This housing carries a valve actuator's whole drive outdoors (IP67, -30 to 70 °C); 3,000 a year. From the output axis at the valve's pad (x right, y back, z up) it takes a 99 mm base spigot at z 21; a gear's 84 mm journal at z 58.5 to 64; a worm along y at x 35, z 73.5, in a 22 mm bearing and 10 mm bush; a second at x 54, z 50, with a 14 mm tail bush, a 26 mm spring pack and M28 plug; an idler's 8 mm bush at x 26.3, z 56.3; the motor's 86 mm register at x 11, z 68, facing y -81; an upright 12 mm shaft at x 50, y 27; a 132 mm switch plate at z 104, a cover at z 119, a terminal lid at x 109, M25 glands below x 84, y ±24, and M8 stop screws from the left at y ±26, z 33.5. A strong hand puts 6 kN on one stop and 2.8 kN along the second worm.

One casting holds both worms, the idler and the large gear, so their centres depend on machining alone and not on joints. A356 keeps it light. The motor flange is 12 mm thick, too heavy for a sound pressure casting, so it is gravity die cast with 1 to 2° of draft on most walls, machined and powder coated. Joint faces, fits and threads are masked: the coat would fill the large gear's running play and cut the base, cover, lid and motor can off from the earth screw.

Cores form a round gear room open below, a switch room open above, and side rooms for spur gears and terminals. Faces and fits carry 1 mm of stock. The motor's register, the worm's bearing seat and the idler's bore are all cut from the motor's side, parallel to y.

A ledge between the upper and lower rooms is bored to 84 mm as the large gear's bearing. Two outside ribs thicken the wall for the stop screws and give about 12 mm of thread: 6 kN over π × 8 × 12 mm is 20 MPa.

Lead-in cones at the base and motor bores spare the O-rings that enter them.

The part in FreeCAD (millimetres):

```python
"""Gear housing."""

import FreeCAD as App
import Part
from FreeCAD import Vector
from math import acos, atan2, copysign, cos, degrees, hypot, radians, sin, sqrt, tan

STOCK, DRAFT = 1, 1.5
THIN_DEEP = 1.15
LEAD_IN = 0.7
M6_TAP = 12
M6_DRILL = 14
EDGE_BREAK = 0.3  # on cut edges that a hand meets
DIAGONALS = (45, 135, 225, 315)
BASE_TOP = 21
BASE_SCREW = 39
SPIGOT_D = 99
SPIGOT_TOP = 27.5
BARREL = (55.3, 45.7, 12)
TRAY = (76.5, 64, 8)
TRAY_Z, FLANGE_Z, SEAM, COVER_SCREW = 95, 110, 119, 58
LEDGE_Z, LEDGE_T, LEDGE_D, TUB_FLOOR, DECK_Z, DECK_T, DECK_D, DECK_SCREW = 58.5, 5.5, 84, 99, 104, 4, 132, 42.5
STOP_Y = 26
STOP_Z = 33.5
STOP_FACE = -54
MOTOR_X, MOTOR_Z, MOTOR_FACE, MOTOR_SCREW, MOTOR_NECK = 11, 68, -81, 37, 45
REGISTER_D = 86
MOTOR_SEAT = -70
CHAMBER_FLOOR = -54
MOTOR_BOLT = 32
BOX_Z, BOX_FACE, BOX_RIM, BOX_R, LID_SCREW, LID = 63, 109, 95, 52, 41.5, (56.5, 47.5, 8)
ENTRY_X, ENTRY_Y, ENTRY_Z, ENTRY_BOSS, ENTRY_ROOT = 84, 24, 3.5, 35, 35
WHEEL_BOSS, WHEEL_BOSS_ROOT, FIXTURE_D = 41, 15, 5
POST_X, POST_Y, POST_Z, EARTH_Z = 74, 35, 76, 93  # terminal strip and earth screw
SPUR_M = 0.5
PINION_N = 17
SPUR_N = 60
SPUR_BORE = 6
IDLER_BUSH = 10
WORM_M = 1.25
WORM_D = 15
WORM_N = 44
WORM_Z = 73.5
HAND_M = 1.5
HAND_D = 18
HAND_N = 60
HAND_Z = 50
WORM_X, HAND_X = (WORM_M * WORM_N + WORM_D) / 2, (HAND_M * HAND_N + HAND_D) / 2
SPUR_GAP = SPUR_M * (PINION_N + SPUR_N) / 2
REACH = hypot(WORM_X - MOTOR_X, WORM_Z - MOTOR_Z)
WORM_WAY, SPLAY = degrees(atan2(WORM_Z - MOTOR_Z, WORM_X - MOTOR_X)), degrees(acos(REACH / 2 / SPUR_GAP))
IDLER_X = MOTOR_X + SPUR_GAP * cos(radians(WORM_WAY - SPLAY))
IDLER_Z = MOTOR_Z + SPUR_GAP * sin(radians(WORM_WAY - SPLAY))
SLEEVE_D = 10
SLEEVE_L = 12
TAIL_Y, HAND_TAIL, HAND_SHAFT = 33, -24, 12
TUNNEL_D = 22
PACK_D = 26.5
PACK_Y = 40
TUNNEL_END = 66
PLUG_THREAD = 28
CRANK = 4
TORQUE_Y = 27
TORQUE_D = 12
TORQUE_COLLAR = 14
TORQUE_X = HAND_X - CRANK
DECK_TOP = DECK_Z + DECK_T
RETAINER_R = 21.5
RETAINER_WAY = 110
WIRE_HOLE = (-3, -61)
X_AXIS, Y_AXIS, Z_AXIS = Vector(1, 0, 0), Vector(0, 1, 0), Vector(0, 0, 1)
XY = App.Placement()
XZ = App.Placement(Vector(), App.Rotation(X_AXIS, 90))
YZ = App.Placement(Vector(), App.Rotation(Vector(1, 1, 1), 120))
MOTOR_PLANE = App.Placement(Vector(MOTOR_X, 0, MOTOR_Z), XZ.Rotation)  # its z runs outward, along -y
BOX_PLANE = App.Placement(Vector(0, 0, BOX_Z), YZ.Rotation)
HAND_PLANE = App.Placement(Vector(HAND_X, 0, HAND_Z), App.Rotation(X_AXIS, -90))
WORM_PLANE = App.Placement(Vector(WORM_X, 0, WORM_Z), App.Rotation(X_AXIS, -90))


def shifted(plane, x=0, y=0, z=0):
    """The plane, moved along its own axes."""
    return plane * App.Placement(Vector(x, y, z), App.Rotation())


def polar(r, angle):
    return r * cos(radians(angle)), r * sin(radians(angle))


def square(half):
    return [(half, half), (-half, half), (-half, -half), (half, -half)]


def joined(solids):
    body = solids[0]
    for solid in solids[1:]:
        body = body.fuse(solid)
    return body.removeSplitter()


def carved(body, tools):
    for tool in tools:
        body = body.cut(tool)
    return body.removeSplitter()


def outline(profile):
    """A closed wire through (x, y) points. A third number is the radius of the arc to that point, + clockwise."""
    edges = []
    for a, b in zip(profile, [*profile[1:], profile[0][:2]]):
        start, end = Vector(*a[:2]), Vector(*b[:2])
        if len(b) > 2:
            half = (end - start) * 0.5
            sagitta = copysign(abs(b[2]) - sqrt(b[2] ** 2 - half.Length ** 2), b[2])
            middle = start + half + Vector(-half.y, half.x).normalize() * sagitta
            edges.append(Part.Arc(start, middle, end).toShape())
        else:
            edges.append(Part.LineSegment(start, end).toShape())
    return Part.Wire(edges)


def rounded(arcs, grow=0):
    """A smooth closed wire of (x, y, radius, from, to) arcs, counterclockwise, with lines between those that don't meet."""
    points = [[Vector(x, y) + Vector(*polar(r + grow, angle)) for angle in (a, (a + b) / 2, b)] for x, y, r, a, b in arcs]
    edges = []
    for arc, after in zip(points, points[1:] + points[:1]):
        edges.append(Part.Arc(*arc).toShape())
        if (after[0] - arc[2]).Length > 1e-6:
            edges.append(Part.LineSegment(arc[2], after[0]).toShape())
    return Part.Wire(edges)


def prism(wire, height, plane=XY):
    return Part.Face(wire).extrude(Vector(0, 0, height)).transformed(plane.toMatrix())


def loft(start, end, height, plane=XY):
    return Part.makeLoft([start, end.translated(Vector(0, 0, height))], True, True).transformed(plane.toMatrix())


def tapered(arcs, height, taper, plane=XY, grow=0):
    """A prism on a rounded outline that narrows away from the plane."""
    return loft(rounded(arcs, grow), rounded(arcs, grow - abs(height) * tan(radians(taper))), height, plane)


def turned(profile, plane=XY):
    """Revolves (r, z) points about the plane's z. A third number is the radius of the arc to that point, + clockwise."""
    solid = Part.Face(outline(profile)).revolve(Vector(), Y_AXIS, 360)
    return solid.transformed((plane * XZ).toMatrix())


def drilled(plane, places, d, depth, tap=0, tapped=0):
    """Holes into the face that lies on the plane, ending in the drill's point."""
    thread = [(tap / 2, 0), (tap / 2, -tapped), (d / 2, -tapped)] if tap else [(d / 2, 0)]
    return [turned([(0, 0), *thread, (d / 2, -depth), (0, -depth - 0.18 * d)], shifted(plane, x, y)) for x, y in places]


def rod(d, start, end):
    return [(0, start), (d / 2, start), (d / 2, end), (0, end)]


def drafted(d, start, end):
    """The radius that draft leaves at the end of a pin."""
    return d / 2 - abs(end - start) * tan(radians(DRAFT))


def pin(d, start, end):
    """A core pin or boss, d across at its start, with draft."""
    return [(0, start), (d / 2, start), (drafted(d, start, end), end), (0, end)]


def lead_in(d, mouth, angle, way=1):
    """The cone that leads an O-ring into a bore"""
    return [(d / 2 + LEAD_IN, mouth), (d / 2, mouth + way * LEAD_IN / tan(radians(angle)))]


def shaft(profile, plane=XY):
    return turned([(0, profile[0][1]), *profile, (0, profile[-1][1])], plane)


def four_sided(arcs):
    """Repeats the arcs of one quarter all round."""
    result = []
    for _ in range(4):
        result += arcs
        arcs = [(-y, x, r, a + 90, b + 90) for x, y, r, a, b in arcs]
    return result


def rectangle(length, width, radius):
    return [(x * (length / 2 - radius), y * (width / 2 - radius), radius, 90 * k, 90 * k + 90)
            for k, (x, y) in enumerate(square(1))]


def arch_radius(side, corner):
    return (corner ** 2 + (side - corner) ** 2) / 2 / (side - corner)


def bulged(side, corner, radius):
    """A square with arched sides."""
    arch = arch_radius(side, corner)
    middle = side - arch
    c = (middle + sqrt(2 * (arch - radius) ** 2 - middle ** 2)) / 2
    lean = degrees(atan2(c, c - middle))
    return four_sided([(middle, 0, arch, -lean, lean), (c, c, radius, lean, 90 - lean)])


def bowl():
    """The opening of the switch chamber, which the cover's seal follows"""
    arch = arch_radius(68, 56.5)
    middle = 68 - arch
    along = 143 / 2 - 12  # centre of the rounding, along and across the diagonal
    across = middle / sqrt(2) + sqrt((arch - 12) ** 2 - (along - middle / sqrt(2)) ** 2)
    x, y = (along + across) / sqrt(2), (along - across) / sqrt(2)
    lean = degrees(atan2(y, x - middle))
    return four_sided([(middle, 0, arch, -lean, lean), (x, y, 12, lean, 45), (y, x, 12, 45, 90 - lean)])


def motor_flange():
    near = 96 / 2 - 9
    far = (120 / 2 - 9) * sqrt(2) - near
    return four_sided([(near, far, 9, 0, 45), (far, near, 9, 45, 90)])


def barrel(bottom=BASE_TOP - STOCK, sides=BARREL):
    return tapered(bulged(*sides), bottom - DECK_Z - STOCK, 1, shifted(XY, z=DECK_Z + STOCK))


FLANGE_BACK = App.Placement(Vector(MOTOR_X, MOTOR_FACE + 12, MOTOR_Z), App.Rotation(X_AXIS, 90 - DRAFT))  # leans for draft


def motor_pad():
    flange = motor_flange()
    front = tapered(flange, 16, 2.5, FLANGE_BACK).cut(turned(rod(140, STOCK - MOTOR_FACE, 90), MOTOR_PLANE))
    back = tapered(flange, -4, 30, FLANGE_BACK)
    # its top runs on into the tray
    top = prism(rounded(flange), -6).common(Part.makeBox(100, 100, 6, Vector(-50, TRAY_Z + 2 - MOTOR_Z, -6)))
    return joined([front, back, top.transformed(FLANGE_BACK.toMatrix())])


def relief(grow=0):
    """The gap between two screw bosses, outside the wall of the switch chamber."""
    (_, _, arch, _, lean), (x, y, r, _, _) = bowl()[:2]
    wall, bend, half = 3.2 - grow, 2.5 + grow, 49 + grow
    end_y = 49 - 2.5
    end_x = (143 / 2 + 3.2 + 2.5) * sqrt(2) - end_y
    nook_x, nook_y = end_x - bend / sqrt(2), end_y - bend / sqrt(2)
    (a, b), (c, d) = polar(r + wall, 45), polar(r + wall, lean)
    return outline([(90 + grow, -half), (90 + grow, half), (end_x, half), (nook_x, nook_y, -bend),
                    (x + a, y + b), (x + c, y + d, r + wall), (x + c, -y - d, arch + wall), (x + a, -y - b, r + wall),
                    (nook_x, -nook_y), (end_x, -half, -bend)])


def shelf(grow=0):
    """The part of the tray's outline that runs down to the terminal box."""
    arch = arch_radius(*TRAY[:2])
    radius, half = arch - 0.6 + grow, BOX_R + 1 + grow
    x = TRAY[0] - arch + sqrt(radius ** 2 - half ** 2)
    return outline([(40 - grow, half), (40 - grow, -half), (x, -half), (x, half, -radius)])


def housing_outside():
    tray = tapered(bulged(*TRAY), TRAY_Z - SEAM - STOCK, 1, shifted(XY, z=SEAM + STOCK))
    tray = tray.makeFillet(2, [e for e in tray.Edges if e.CenterOfMass.z < TRAY_Z + 0.1])
    # between the left screw bosses
    height = FLANGE_Z - TRAY_Z
    left = App.Placement(Vector(0, 0, TRAY_Z), App.Rotation(Z_AXIS, 180))
    tray = tray.cut(loft(relief(), relief(-height * tan(radians(DRAFT))), height, left))
    solids = [tray, barrel()]
    for angle in DIAGONALS[1:3]:  # gussets
        ends = [outline([(56, -thick / 2), (reach, -thick / 2), (reach, thick / 2), (56, thick / 2)])
                for reach, thick in ((62, 4.6), (74, 7))]
        solids.append(loft(*ends, TRAY_Z + 1 - 27, App.Placement(Vector(0, 0, 27), App.Rotation(Z_AXIS, angle))))
    # ribs that carry the stop screws
    rib_plane = App.Placement(Vector(STOP_FACE - STOCK, 0, STOP_Z), App.Rotation(Y_AXIS, -1) * YZ.Rotation)
    for y in (-STOP_Y, STOP_Y):
        rib = outline([(y - 8.2, TRAY_Z + 1 - STOP_Z), (y + 8.2, TRAY_Z + 1 - STOP_Z), (y + 7, 0), (y - 7, 0, 7.01)])
        solids.append(prism(rib, 9, rib_plane))
    # motor neck
    x = sqrt(MOTOR_NECK ** 2 - 30 ** 2)
    neck = outline([(-MOTOR_NECK, 0), (MOTOR_NECK, 0, -MOTOR_NECK), (MOTOR_NECK + 0.5, 30),
                    (x, 30), (-x, 30, -MOTOR_NECK), (-MOTOR_NECK - 0.5, 30)])
    solids.append(prism(neck, 38, shifted(MOTOR_PLANE, z=30)))
    solids.append(motor_pad())
    # terminal box
    rim = shifted(BOX_PLANE, z=BOX_RIM)
    box = tapered(bulged(*LID), BOX_FACE - BOX_RIM + STOCK, DRAFT, rim, 0.4)
    box = box.fuse(tapered(bulged(*LID), -4, 45, rim, 0.4))
    box = box.cut(turned([(48, BOX_RIM - 4), (66, BOX_RIM - 4), (66, BOX_RIM - 2.5)], BOX_PLANE))
    solids.append(joined([box, turned([(0, 47), (35, 47), (BOX_R, 67), (BOX_R + 2, BOX_RIM), (0, BOX_RIM)], BOX_PLANE)]))
    height = BOX_Z - TRAY_Z - 6
    solids.append(loft(shelf(), shelf(height * tan(radians(1))), height, shifted(XY, z=TRAY_Z + 3)))
    # boss round the hand worm's tail
    solids.append(tapered(rectangle(24, 21, 5), HAND_Z - 12 - BOX_Z, DRAFT, shifted(XY, HAND_X, HAND_TAIL - 8, BOX_Z)))
    for y in (-ENTRY_Y, ENTRY_Y):
        solids.append(turned(pin(ENTRY_BOSS, ENTRY_ROOT, ENTRY_Z - STOCK), shifted(XY, ENTRY_X, y)))
    solids.append(turned(pin(WHEEL_BOSS, WHEEL_BOSS_ROOT, TUNNEL_END + STOCK), HAND_PLANE))  # handwheel boss
    return joined(solids)


def lower_room():
    roof = LEDGE_Z - STOCK
    return turned([(0, 0), (SPIGOT_D / 2 - 0.8, 0), (SPIGOT_D / 2 - 0.8, BASE_TOP - STOCK), (47.8, roof - 1), (46.8, roof, -1), (0, roof)])


def upper_room():
    torque = shifted(XY, TORQUE_X, TORQUE_Y)
    room = tapered(bowl(), TUB_FLOOR - SEAM - STOCK, 2, shifted(XY, z=SEAM + STOCK))
    walls = [barrel(), turned(rod(2 * MOTOR_NECK, 51.5, 80), MOTOR_PLANE)]  # roof of the spur chamber
    for angle in DIAGONALS:  # lugs that centre the switch plate
        place = App.Placement(Vector(*polar(68, angle), TUB_FLOOR), App.Rotation(Z_AXIS, angle))
        walls.append(tapered(rectangle(16, 10, 2), DECK_TOP - TUB_FLOOR, 3, place))
    room = joined([carved(room, walls), barrel(LEDGE_Z + LEDGE_T, (50.8, 42.5, 28))])
    stands = []
    for y in (TAIL_Y + 11, -TAIL_Y - 17):  # pedestals of the motor worm
        place = shifted(XY, WORM_X, y, LEDGE_Z + LEDGE_T)
        stands.append(tapered(rectangle(22, 22, 3), WORM_Z + 13 - LEDGE_Z - LEDGE_T, 2, place))
    for x, y in square(DECK_SCREW):
        stands.append(turned(pin(11, LEDGE_Z + LEDGE_T, DECK_Z + STOCK), shifted(XY, x, y)))
    stands.append(turned(pin(20, LEDGE_Z + LEDGE_T, DECK_Z + STOCK), torque))
    return joined([
        carved(room, stands),
        turned(pin(TORQUE_D - 2 * STOCK, DECK_Z + STOCK, HAND_Z + 20), torque),
        turned(pin(LEDGE_D - 2 * STOCK, LEDGE_Z + LEDGE_T, LEDGE_Z - STOCK)),
        turned(pin(10, SEAM, TUB_FLOOR), shifted(XY, *WIRE_HOLE)),
    ])


def spur_room():
    floor = STOCK - CHAMBER_FLOOR
    room = turned([(0, 90), (REGISTER_D / 2 - STOCK + 0.4, 90), (41.4, -MOTOR_SEAT + STOCK), (40.8, floor + 1), (39.8, floor, 1), (0, floor)], MOTOR_PLANE)
    bosses = []
    for y in (MOTOR_BOLT + 3.5, -MOTOR_BOLT - 3.5):  # bosses for the motor's bolts
        slot = [(0, y + 3.5, 5, 0, 180), (0, y - 3.5, 5, 180, 360)]
        bosses.append(tapered(slot, CHAMBER_FLOOR - MOTOR_SEAT, 2, shifted(MOTOR_PLANE, z=floor)))
    worm = shaft([(10, -floor), (9.8, CHAMBER_FLOOR + 6), (8.5, CHAMBER_FLOOR + 6), (8.1, -34)], WORM_PLANE)
    return joined([carved(room, bosses), worm])


def terminal_room():
    room = turned([(0, 51), (32.5, 51), (46.8, 68), (48, BOX_FACE + 1), (0, BOX_FACE + 1)], BOX_PLANE)
    walls = [barrel()]
    # wall round the hand worm
    walls.append(prism(outline([(-15, 17), (-15, -17), (0, -16), (0, 16, -16.01)]), 100, shifted(HAND_PLANE, z=-50)))
    # wall round the torque shaft
    walls.append(Part.makeCylinder(12.5, DECK_Z + STOCK - HAND_Z, Vector(TORQUE_X - 2, TORQUE_Y, HAND_Z)))
    for y, z in ((-POST_Y, POST_Z), (POST_Y, POST_Z), (-20, EARTH_Z)):
        walls.append(turned(pin(11, 45, POST_X), shifted(YZ, y, z)))
    return carved(room, walls)


def tunnel_room():
    return turned([(0, TUNNEL_END + 1), (PACK_D / 2 - 1, TUNNEL_END + 1), (PACK_D / 2 - 1.7, PACK_Y + STOCK), (TUNNEL_D / 2 - 1, PACK_Y + STOCK),
                   (TUNNEL_D / 2 - 1.4, TORQUE_Y), (0, TORQUE_Y)], HAND_PLANE)


RETAINER_HOLES = [polar(RETAINER_R, RETAINER_WAY + a) for a in (0, 180)]
WORM_AT, IDLER_AT = (WORM_X - MOTOR_X, WORM_Z - MOTOR_Z), (IDLER_X - MOTOR_X, IDLER_Z - MOTOR_Z)  # from the motor's axis
RETAINER_SCREWS = [(WORM_AT[0] + x, WORM_AT[1] + y) for x, y in RETAINER_HOLES]
MOTOR_BOLTS = [(0, MOTOR_BOLT), (0, -MOTOR_BOLT)]
POSTS = [(-POST_Y, POST_Z - BOX_Z), (POST_Y, POST_Z - BOX_Z), (-20, EARTH_Z - BOX_Z)]
FIXTURE = square(COVER_SCREW)[1:3]
UNDERSIDE = App.Placement(Vector(), App.Rotation(X_AXIS, 180))


def retainer_outline():
    middle, ear = 12.5, 4.5
    lean = degrees(acos((middle - ear) / RETAINER_R))
    arcs = []
    for (x, y), way in zip(RETAINER_HOLES, (RETAINER_WAY, RETAINER_WAY + 180)):
        arcs += [(x, y, ear, way - lean, way + lean), (0, 0, middle, way + lean, way + 180 - lean)]
    return arcs


def deck_seat():
    seat = Part.makeCylinder(DECK_D / 2, DECK_T + 1, Vector(0, 0, DECK_Z))
    return seat.cut(Part.makeBox(DECK_D, 40, DECK_T + 1, Vector(-DECK_D / 2, -91.3, DECK_Z)))


part = carved(housing_outside(), [lower_room(), upper_room(), spur_room(), terminal_room(), tunnel_room()])

# Top: cover face, seat of the switch plate, torque shaft
cuts = [turned(rod(180, SEAM, SEAM + STOCK)), deck_seat()]
cuts += drilled(shifted(XY, z=SEAM), square(COVER_SCREW), 5, M6_DRILL, 6, M6_TAP)
cuts += drilled(shifted(XY, z=SEAM), FIXTURE, FIXTURE_D, SEAM - TRAY_Z + 1)  # run through for the mill's fixture
for x, y in FIXTURE:  # countersunk where they come out
    cuts.append(shaft([(FIXTURE_D / 2 + EDGE_BREAK, TRAY_Z), (FIXTURE_D / 2, TRAY_Z + EDGE_BREAK)], shifted(XY, x, y)))
cuts += drilled(shifted(XY, z=DECK_Z), square(DECK_SCREW), 3.3, 12, 4, 10)
torque = shifted(XY, TORQUE_X, TORQUE_Y)
cuts.append(turned(rod(TORQUE_D, HAND_Z + 5, DECK_Z), torque))
cuts.append(turned(rod(TORQUE_COLLAR + 0.5, DECK_Z - 3, DECK_Z), torque))

# Underside: base face and register, bearing of the ring wheel, cable entries
cuts.append(prism(rounded(bulged(*BARREL), -1), -STOCK, shifted(XY, z=BASE_TOP)))
cuts.append(shaft([*lead_in(SPIGOT_D, BASE_TOP, 30), (SPIGOT_D / 2, SPIGOT_TOP + 0.5)]))
cuts.append(turned(rod(LEDGE_D + 6, LEDGE_Z - STOCK, LEDGE_Z)))
cuts.append(turned(rod(LEDGE_D, LEDGE_Z, LEDGE_Z + LEDGE_T)))
cuts += drilled(shifted(UNDERSIDE, z=-BASE_TOP), square(BASE_SCREW), 5, M6_DRILL + 2, 6, M6_TAP + 2)
for y in (-ENTRY_Y, ENTRY_Y):
    for profile in (rod(36, 0, ENTRY_Z), rod(25, 0, ENTRY_Z + 10), rod(23.5, 0, 34)):  # M25 x 1.5
        cuts.append(turned(profile, shifted(XY, ENTRY_X, y)))

# Motor side
cuts.append(turned(rod(130, -MOTOR_FACE, 1 - MOTOR_FACE), MOTOR_PLANE))
cuts.append(shaft([*lead_in(REGISTER_D, -MOTOR_FACE, 30, -1), (REGISTER_D / 2, -MOTOR_SEAT)], MOTOR_PLANE))
# seats of the bearing retainer and the idler
cuts.append(prism(rounded(retainer_outline(), 0.5), STOCK, shifted(MOTOR_PLANE, *WORM_AT, -CHAMBER_FLOOR)))
cuts.append(turned(rod(2 * SPUR_BORE, 0, STOCK), shifted(MOTOR_PLANE, *IDLER_AT, -CHAMBER_FLOOR)))
cuts += drilled(shifted(MOTOR_PLANE, z=-MOTOR_FACE), square(MOTOR_SCREW), 5, M6_DRILL - 1, 6, M6_TAP - 1)
cuts += drilled(shifted(MOTOR_PLANE, z=-MOTOR_SEAT), MOTOR_BOLTS, 3.3, 13, 4, 11)
cuts += drilled(shifted(MOTOR_PLANE, z=-CHAMBER_FLOOR), RETAINER_SCREWS, 3.3, 11.5, 4, 9.5)
cuts += drilled(shifted(MOTOR_PLANE, z=-CHAMBER_FLOOR), [IDLER_AT], SPUR_BORE + 2, IDLER_BUSH + 0.5)
for d, end in ((22, CHAMBER_FLOOR + 7), (19, -34), (SLEEVE_D, TAIL_Y + SLEEVE_L + 0.5)):
    cuts.append(turned(rod(d, CHAMBER_FLOOR, end), WORM_PLANE))

# Terminal side
cuts.append(turned(rod(140, BOX_FACE, BOX_FACE + 1), BOX_PLANE))
cuts += drilled(shifted(BOX_PLANE, z=BOX_FACE), square(LID_SCREW), 5, M6_DRILL - 1, 6, M6_TAP - 1)
cuts += drilled(shifted(BOX_PLANE, z=POST_X), POSTS, 3.3, 12, 4, 10)

# Handwheel side
cuts.append(turned(rod(42, TUNNEL_END, TUNNEL_END + 1), HAND_PLANE))
for d, start in ((32, TUNNEL_END - THIN_DEEP), (PLUG_THREAD, TUNNEL_END - 10), (PACK_D, PACK_Y), (TUNNEL_D, HAND_TAIL + 6),
                 (HAND_SHAFT + 4, HAND_TAIL), (HAND_SHAFT + 2, HAND_TAIL - SLEEVE_L - 0.5)):
    cuts.append(turned(rod(d, start, TUNNEL_END), HAND_PLANE))

# Stop screws
for y in (-STOP_Y, STOP_Y):
    stop = shifted(YZ, y, STOP_Z)
    cuts.append(turned(rod(16, STOP_FACE - 2, STOP_FACE), stop))
    cuts.append(turned(rod(8, STOP_FACE, -34), stop))

result = carved(part, cuts)
Part.show(result)
```
